Please house a circuit board that reads a robot's position sensors. The box sits on a 3 mm steel lid beside 400 V motor cables, so it must screen the board. Ten a year, on an indoor stage.

Origin: the centre of the cable hole in that steel lid, 40 mm across. Seven cables of 7 mm come up through it in a rubber bush that needs a 40 mm hole. M5 nuts in the lid lie at (0, ±60).

The board is 96 × 170 × 1.6 and takes M3 screws at (±42, ±78). The cables pass through a slot in its middle and plug in on top, where they need 25 mm. Below it, allow 10 mm for cables and screw heads. A flat cover, 3 mm thick, is screwed on top. Room: 140 × 240 × 60 high.

Screening asks for closed metal. At ten a year, milling from solid 6061-T6 gives walls, board seat and screw posts in one piece, with no mould and no seams.

The box is 124 × 214 × 44. The board lies on a ledge 16 mm above the base, along both long sides, with M3 threads cut straight into it. Between the ledges a well, 64 × 184, goes down to a 5 mm floor. That leaves 11 mm under the board for the cables and the heads of the two M5 fixing screws.

Above the board there are 26 mm to the cover. The room's corners are cut off, which leaves solid metal for four M5 cover screws, while the board's corners still clear it by about 4 mm. Walls are 5 mm; inside corners have a 9 mm radius, so a stout cutter can clear the pocket.

The model, in CadQuery:

```python
"""Converter box."""

import cadquery as cq

PITCH = {3: 0.5, 4: 0.7, 5: 0.8, 6: 1, 8: 1.25, 9.525: 1.5875, 10: 1.5, 12: 1.75, 16: 2, 20: 2.5, 24: 3}
TAP_DRILL = {3: 2.5, 4: 3.3, 5: 4.2, 6: 5, 8: 6.8, 9.525: 8, 10: 8.5, 12: 10.2, 16: 14, 20: 17.5, 24: 21}
CLEAR = {3: 3.4, 4: 4.5, 5: 5.5, 6: 6.6, 8: 9, 9.525: 10.5, 10: 11, 12: 13.5, 16: 17.5, 20: 22, 24: 26}


def tapped(part, z, points, m, depth):
    """Blind tapped holes that go down from height z, each with its tap drill below the thread."""
    return (
        part.copyWorkplane(up(z))
        .pushPoints(points)
        .cboreHole(TAP_DRILL[m], m, depth, depth + 3 * PITCH[m])
    )


def up(z):
    return cq.Workplane("XY", origin=(0, 0, z))


def grid(xs, ys):
    return [(x, y) for x in xs for y in ys]


def both(size):
    return -size, size


RDC_W = 124
RDC_L = 214
RDC_H = 44
RDC_WALL = 5
RDC_SCREWS, RDC_PORT = grid([0], both(60)), 40
BOARD_Z = 16
BOARD_SCREWS = grid(both(42), both(78))
RDC_LID_SCREWS = grid(both(RDC_W / 2 - 7), both(RDC_L / 2 - 7))
ROOM_X, ROOM_Y = RDC_W / 2 - RDC_WALL, RDC_L / 2 - RDC_WALL
CORNER_X, CORNER_Y = RDC_W / 2 - 22, RDC_L / 2 - 27
RDC_ROOM = [
    (ROOM_X, CORNER_Y),
    (CORNER_X, ROOM_Y),
    (-CORNER_X, ROOM_Y),
    (-ROOM_X, CORNER_Y),
    (-ROOM_X, -CORNER_Y),
    (-CORNER_X, -ROOM_Y),
    (CORNER_X, -ROOM_Y),
    (ROOM_X, -CORNER_Y),
]

room = up(BOARD_Z).polyline(RDC_ROOM).close().extrude(RDC_H).edges("|Z").fillet(9)
well = up(RDC_WALL).rect(64, 184).extrude(RDC_H).edges("|Z").fillet(9)

box = up(0).rect(RDC_W, RDC_L).extrude(RDC_H).edges("|Z").fillet(7).cut(room).cut(well)

# floor port and screws
box = box.copyWorkplane(up(RDC_WALL)).pushPoints([(0, 0)]).hole(RDC_PORT, RDC_WALL)
box = box.copyWorkplane(up(RDC_WALL)).pushPoints(RDC_SCREWS).hole(CLEAR[5], RDC_WALL)

# board and lid screws
box = tapped(box, BOARD_Z, BOARD_SCREWS, 3, 8)
box = tapped(box, RDC_H, RDC_LID_SCREWS, 5, 12)

result = box
```
